In a vacuum pump's outlet, a 0.3 mm spring-steel reed with three tongues, each 17 mm wide, lifts off three 12 mm holes 72 times a second, and a stop must limit that lift so that the reed never bends beyond 200 MPa while every hole can still pass gas through its full area. Taking the middle clamping screw on the valve seat as datum, the three M5 screws stand 19 mm apart in a row and the holes lie 43 mm forward at the same spacing; the stop is clamped on top of the reed. The well is 58 mm wide, reaches from 11 mm behind the screws to 60 mm in front, and is mostly roofed by a baffle 14 mm above the seat. Hot oil fills it, and 1,500 stops are needed a year.

A curve limits the reed's stress better than a bump, because the reed lies down along it and bends evenly. The face toward the reed has a radius of 152 mm, which gives 190,000 × 0.3 / (2 × 152) = 188 MPa.

The first 8 mm in front of the screws stay flat, so the reed's heel is clamped square. The curve then turns through 9° and runs on straight. Over the holes' centres it allows 3.6 mm of lift. Each hole then has π × 12 × 3.6 = 136 mm² round its rim, more than its own 113 mm².

The stop is 55 mm wide, to back all three tongues, and reaches 51 mm forward, past the far edge of the holes at 49 mm. Its tip stands about 7 mm above the seat, well under the baffle.

It need not spring, so it is 2 mm mild steel, laser cut flat and rolled. At that thickness it is about 300 times as stiff as the reed for the same width.

The part in build123d (millimetres):

```python
"""Reed stop. The origin is at the middle screw, on the face toward the reed, 0.3 above the valve seat; x runs forward to the holes, z away from the seat."""

from collections import namedtuple
from math import cos, radians, sin
from build123d import *

Y = Vector(0, 1, 0)
Z = Vector(0, 0, 1)
Holes = namedtuple("Holes", "at out depth d pitch", defaults=[0])  # mouths, and the way they face; tapped if they have a pitch


def polar(r, angle, about=(0, 0)):
    return about[0] + r * cos(radians(angle)), about[1] + r * sin(radians(angle))


REED_ROW = (-19, 0, 19)
REED_W = 17
REED_HEEL = 7
STOP_T, STOP_W, STOP_KNEE, STOP_ANGLE, STOP_R = 2, 2 * REED_ROW[-1] + REED_W, 20, 9, 150  # on this curve the reed bears 190 MPa
BAFFLE_T = 2.5
REED_HOLES = Holes([(0, y, BAFFLE_T) for y in REED_ROW], Z, BAFFLE_T, 5.5)
STOP_LINE = [(-REED_HEEL, STOP_T / 2), (STOP_KNEE, STOP_T / 2), polar(31, STOP_ANGLE, (STOP_KNEE, STOP_T / 2))]


def facing(at, out, x=None):
    return Location(Plane(at, x_dir=x, z_dir=out))


def mouths(place, holes, lift=0):
    """The place of each hole's mouth on a placed piece."""
    return [place * facing(at, holes.out) * Pos(0, 0, lift) for at in holes.at]


def rod(d, z0, z1, mode=Mode.ADD):
    with Locations((0, 0, (z0 + z1) / 2)):
        Cylinder(d / 2, abs(z1 - z0), mode=mode)


def bore(d, z0, z1):
    rod(d, z0, z1, Mode.SUBTRACT)


def drill(*sets):
    for holes in sets:
        with Locations(*mouths(Pos(), holes)):
            bore(holes.d, 0, -holes.depth)
            if holes.pitch:
                bore(holes.d - holes.pitch, 0, -holes.depth - 2 * holes.pitch)


def folded(line, t, bend, y0, y1):
    """Sheet bent along a middle line in XZ, from y0 to y1."""
    with BuildPart() as p:
        with BuildSketch(Plane.XZ.offset(-y1)):
            with BuildLine():
                FilletPolyline(*line, radius=bend + t / 2)
            trace(line_width=t)
        extrude(amount=y1 - y0, dir=-Y)
    return p.part


with BuildPart() as p:
    add(folded(STOP_LINE, STOP_T, STOP_R, -STOP_W / 2, STOP_W / 2))
    drill(REED_HOLES)

result = p.part
```
